- Lines the hollow motor shaft of a robot joint, so that the arm's cables never touch it. The tube turns with the output at 20 rpm; the shaft round it turns at 2,020 rpm.
- Clear way for cables: at least 16 mm.
- Heights in mm from the floor of the output flange's recess, rearward. The recess is 64 across and 3 deep toward the outside, with four M3 threads on a 54 circle; nothing may stand out of it.
- Shaft bore: 26, widening to 27 at the rear, and ending at 110.
- Encoder hub: 22 register and M22 × 0.75 thread, standing on a 22 × 25 shim at 107.3 to 107.8. Its thread runs from 110.5 to 113.6, where the hub ends. The shim is picked from 0.1 to 1 thick, and the hub moves with it; these heights are for 0.5.
- Rear bearing 20 × 27 × 4 from 115 to 119. It stays in the cover and must slide off the tube. If the cover lets go of it, it must not drop onto the hub.
- The cover's inner stop is at 120.
- 1,200 a year, indoors.

Between the cables and the shaft's 26 mm bore there are 5 mm of radius to share. An 18 mm bore and a 24 mm outside give a 3 mm wall and 1 mm of air to the fast shaft.

The load is small, so 6061-T6 serves, turned from bar with its head in one piece. The head is 2.6 thick and lies 0.4 below the output face, with countersunk screws.

Toward the rear the outside only steps down, so every part goes on from that end:

- 21.98 mm for the hub's register and thread. A relief 0.8 wide at its foot lets the shim lie flat.
- 19.98 mm for the bearing, a sliding fit.

The shoulder between them stands at 114.3. That is 0.7 above the hub, or 0.2 with the thickest shim, and 0.7 short of the bearing, so a loose bearing lands on the tube by its inner ring. The tube ends at 119, 1 mm before the cover's stop.

The part in CadQuery (millimetres):

```python
"""Output tube. Its origin lies on the floor of the flange's recess, with +z rearward. The Z_ constants are heights in the module, from the output face: 3 more than those from the floor."""

import cadquery as cq

BORE = 18  # clear way for the arm's cables
PLAY = 0.04
FINE_PLAY = 0.02
CLEAR = {3: 3.4, 4: 4.5, 5: 5.5}  # clearance holes
TUBE_D = 24
TUBE_HEAD_D = 64
TUBE_HEAD_T = 2.6
Z_TUBE_HEAD = 3
TUBE_PCD = 54
Z_TUBE_END = 122
SINK_D = 6.8  # countersink for ISO 10642 M3
TUBE_BEARING = (20, 27, 4)
OUTPUT_SEAT_D = 22
SHIM_RELIEF, SHIM_RELIEF_W = 0.3, 0.8  # off the diameter at the foot of the hub's register, and its width, so that the shim lies flat on the shoulder
OUTPUT_RELIEF_D = OUTPUT_SEAT_D - SHIM_RELIEF
Z_OUTPUT_SHIM = 110.3


def section(origin, *corners):
    """Half section of a round piece as (radius, z) about its own origin, from (diameter, height in the module, chamfer) anticlockwise."""
    points, out = [cq.Vector(c[0] / 2, c[1] - origin) for c in corners], []
    for k, corner in enumerate(corners):
        here = points[k]
        if len(corner) > 2:
            out += [here + (points[j] - here).normalized() * corner[2] for j in (k - 1, (k + 1) % len(points))]
        else:
            out.append(here)
    return [(round(p.x, 4), round(p.y, 4)) for p in out]


Z_TUBE_BEARING, TUBE_SEAT_D = Z_TUBE_END - TUBE_BEARING[2], TUBE_BEARING[0] - FINE_PLAY  # the bearing stays in the cover, and slides off the tube
Z_TUBE_SHOULDER = Z_TUBE_BEARING - 0.7  # it stands proud of the encoder hub, and stops the bearing by its inner ring alone when the cover is warm
TUBE = section(Z_TUBE_HEAD, (BORE, Z_TUBE_HEAD - TUBE_HEAD_T, 1), (TUBE_HEAD_D - PLAY, Z_TUBE_HEAD - TUBE_HEAD_T, 0.3), (TUBE_HEAD_D - PLAY, Z_TUBE_HEAD, 0.4), (TUBE_D, Z_TUBE_HEAD),
               (TUBE_D, Z_OUTPUT_SHIM), (OUTPUT_SEAT_D - FINE_PLAY, Z_OUTPUT_SHIM), (OUTPUT_SEAT_D - FINE_PLAY, Z_TUBE_SHOULDER, 0.5), (TUBE_SEAT_D, Z_TUBE_SHOULDER), (TUBE_SEAT_D, Z_TUBE_END, 0.4),
               (BORE, Z_TUBE_END, 0.3))

relief = (
    cq.Workplane("XY", origin=(0, 0, Z_OUTPUT_SHIM - Z_TUBE_HEAD))
    .circle(TUBE_D / 2)
    .circle(OUTPUT_RELIEF_D / 2)
    .extrude(SHIM_RELIEF_W)
)

result = (
    cq.Workplane("XZ")
    .polyline(TUBE)
    .close()
    .revolve(360, (0, 0, 0), (0, 1, 0))
    .cut(relief)
    .faces("<Z")
    .workplane(origin=(0, 0, -TUBE_HEAD_T))
    .polarArray(TUBE_PCD / 2, 0, 360, 4)
    .cskHole(CLEAR[3], SINK_D, 90)
)
```
